A servo motor's front bearing, 52 mm outside, must not slide back out of its seat when the shaft is pushed inward with 540 N. Taking the bearing's rear face as datum, the outer ring can be pressed between 44 and 52 mm diameter and stands 0.25 mm out of its seat, a 33 mm shaft collar turns just behind, and three M4 screws come from the front on a 78 mm circle at 0, 90 and 270°, ending 4 mm behind the datum. Once the motor is closed nobody can reach the rear of this part, so the screws must be tightened from the front alone; 3,000 are needed a year.

Since no one can hold a nut behind it, the keeper is its own nut: a plate with three M4 threads that the screws draw forward onto the bearing.

I cut it from 4 mm S355. That gives the steel thread one diameter of length, and the screws end flush. The bore is 45 mm, so it presses on more than 3 mm of the outer ring and leaves 6 mm round the shaft collar. The body is 68 mm across, with 12 mm wide lobes out to the screws and 4 mm radii at their roots.

Two of the screws lie opposite each other, so a central thrust falls mostly on that pair, about 270 N each. The 0.25 mm gap to the seat's edge makes sure that the plate clamps the ring first.

At 3,000 a year laser cutting needs no blanking tool. The holes are drilled and tapped in a jig, and zinc keeps rust from the bearing.

CAD program (build123d, mm):

```python
"""Bearing keeper."""

import math
from build123d import *

SCREW = 4  # M4, its threads drawn as plain holes
KEEPER_CIRCLE, KEEPER_ANGLES = 78, (0, 90, 270)
KEEPER_D = 68
KEEPER_BORE = 45
KEEPER_T = 4


def polar(diameter, angles):
    return [(diameter / 2 * math.cos(math.radians(a)), diameter / 2 * math.sin(math.radians(a))) for a in angles]


KEEPER_SCREWS = polar(KEEPER_CIRCLE, KEEPER_ANGLES)

with BuildPart() as keeper:
    with BuildSketch() as plate:
        Circle(KEEPER_D / 2)
        for angle in KEEPER_ANGLES:
            with PolarLocations(KEEPER_CIRCLE / 4, 1, angle):
                SlotCenterToCenter(KEEPER_CIRCLE / 2, 3 * SCREW)
        fillet(plate.vertices().filter_by(lambda v: abs(math.hypot(v.X, v.Y) - KEEPER_D / 2) < 0.01 and v.X > 1 - KEEPER_D / 2), KEEPER_T)
        Circle(KEEPER_BORE / 2, mode=Mode.SUBTRACT)
        with Locations(*KEEPER_SCREWS):
            Circle(SCREW / 2, mode=Mode.SUBTRACT)
    extrude(amount=KEEPER_T)

result = keeper.part
```
